A 122 kg mobile robot docks at 0.2 m/s and carries a rubber safety edge across its front. The part wanted is the straight middle of the frame behind that edge; 100 are made a year.

Positions are from the bar's middle:

- Two posts, 25 mm across with M6 threads in their ends, meet its rear face 140 mm to each side.
- A wing joins each end. The centrelines meet 249 mm from the middle, and the wing sweeps back by 30° to a tip 75 mm further out.
- The safety edge has a flat back 20 mm high, which needs full support.
- The edge's 4 mm lead leaves its back 105 mm to the near side and must go on to the hull behind.
- Worst load: 250 N backwards at one wing's tip.
- Used outdoors, and fitted from the front with hand tools.

The edge's 20 mm back sets the height, so I use 20 × 20 mm box tube with a 1.5 mm wall, in 6063-T6, which saws and welds easily. Each end is cut at 15°, half the wing's sweep, so that both tubes meet in equal faces. That makes the bar 503 mm long at the front.

The posts' screws clamp only the rear wall, through 6.6 mm holes. Opposite each is a 12 mm hole in the front wall, which passes the screw's head and the key; the safety edge later covers it. The lead goes in through 8 mm at the front and out through 12 mm at the rear, where there is room for a grommet.

The weakest section is at a post, where both walls are drilled. The load gives 250 N × 184 mm = 46 Nm there, and on about 360 mm³ that is 128 MPa, below the alloy's yield of about 170 MPa. At the welds the moment is only 19 Nm.

The part in FreeCAD (millimetres):

```python
"""Bumper bar."""

import math
import FreeCAD as App
import Part
from FreeCAD import Vector

END_PORT_Y = 140
BUMPER_HALF = 249
BUMPER_W = 20
BOX_WALL = 1.5
WING_ANGLE = 30
CLEAR = {3: 3.4, 4: 4.5, 5: 5.5, 6: 6.6, 8: 9.0}
SIDES = (-1, 1)


def holes(places, diameter):
    """Holes along X through the wall at each place."""
    depth = 4 * BOX_WALL
    return [Part.makeCylinder(diameter / 2, depth, Vector(x - depth / 2, y, 0), Vector(1, 0, 0)) for x, y in places]


BUMPER_WAY_Y, BUMPER_WAY_D, LEAD_WAY_D = -105, 8, 12


def box_tube(width, height, length):
    """A square-ended tube along Y, centred on the origin."""
    outer = Part.makeBox(width, length, height, Vector(-width / 2, -length / 2, -height / 2))
    inner = Part.makeBox(
        width - 2 * BOX_WALL, length + 2, height - 2 * BOX_WALL,
        Vector(BOX_WALL - width / 2, -length / 2 - 1, BOX_WALL - height / 2),
    )
    return outer.cut(inner)


KEY_HOLE_D = 12

bar = box_tube(BUMPER_W, BUMPER_W, 2 * (BUMPER_HALF + BUMPER_W))

# Both ends are mitred at half the wing angle
slant = BUMPER_W * math.tan(math.radians(WING_ANGLE / 2))
corners = [
    Vector(-BUMPER_W, -BUMPER_HALF - slant, -BUMPER_W),
    Vector(BUMPER_W, -BUMPER_HALF + slant, -BUMPER_W),
    Vector(BUMPER_W, BUMPER_HALF - slant, -BUMPER_W),
    Vector(-BUMPER_W, BUMPER_HALF + slant, -BUMPER_W),
]
mitre = Part.Face(Part.makePolygon(corners + corners[:1])).extrude(Vector(0, 0, 2 * BUMPER_W))
bar = bar.common(mitre)

cutters = holes([(BUMPER_W / 2, side * END_PORT_Y) for side in SIDES], CLEAR[6])
cutters += holes([(-BUMPER_W / 2, side * END_PORT_Y) for side in SIDES], KEY_HOLE_D)
cutters += holes([(-BUMPER_W / 2, BUMPER_WAY_Y)], BUMPER_WAY_D)
cutters += holes([(BUMPER_W / 2, BUMPER_WAY_Y)], LEAD_WAY_D)
for cutter in cutters:
    bar = bar.cut(cutter)

result = bar.removeSplitter()
Part.show(result)
```
